- Carries the rating and safety text on top of a server's backup battery.
- Sits in a recess 0.2 mm deep in a PC-ABS case.
- Recess outline, x from the case's middle and y from its front: x ±16.2 mm, y 2.3 to 61.4 mm. Left of x = −5.2 mm it starts at y = 5.8 mm instead. All corners have 1.0 mm radius.
- Fingers brush over it when the pack is swapped; the label must not catch or peel.
- Air 10 to 45 °C, storage below 60 °C.
- 20,000 a year.

A label that stands proud gets caught at its edge, so the thickness comes first: 0.15 mm in a 0.2 mm recess leaves it 0.05 mm below the surface. Adhesive polyester (PET) is tough at that thickness and bears the storage temperature.

The outline follows the recess, step included, 0.3 mm inside every straight edge. That allows for placing by hand without an edge riding up the recess wall. It comes to 31.8 by 58.5 mm. The corners keep the 1.0 mm radius, since a sharp corner is where peeling starts and a rounded one is easy on a steel-rule die.

The part in CadQuery (millimetres):

```python
"""Label."""

import cadquery as cq

WIDTH = 37.0
LENGTH = 63.0
EDGE_R = 1.2
STEP = 3.5  # the front edge stands back so far on the left
SIDE = WIDTH / 2
RECESS_MARGIN = 2.3
RECESS_FAR_MARGIN = 1.6
RECESS_R = 1.0
LABEL_T, LABEL_PLAY = 0.15, 0.3
ARM_W = 8.0
SLOT_W = 1.3
POCKET = ARM_W / 2 + SLOT_W
GUIDE_T = 1.1
STEP_X = -POCKET - GUIDE_T


def stepped(side, front, step_front, back, step_x):
    """The corners of a plan whose front edge stands back on the left, up to step_x."""
    return [(-side, step_front), (step_x, step_front), (step_x, front), (side, front), (side, back), (-side, back)]


def label_plan(inset):
    margin = RECESS_MARGIN + inset
    return stepped(SIDE - margin, margin, STEP + margin, LENGTH - RECESS_FAR_MARGIN - inset, STEP_X + EDGE_R + inset)


label = (
    cq.Workplane("XY")
    .polyline(label_plan(LABEL_PLAY))
    .close()
    .extrude(LABEL_T)
    .edges("|Z")
    .fillet(RECESS_R)
)

result = label
```
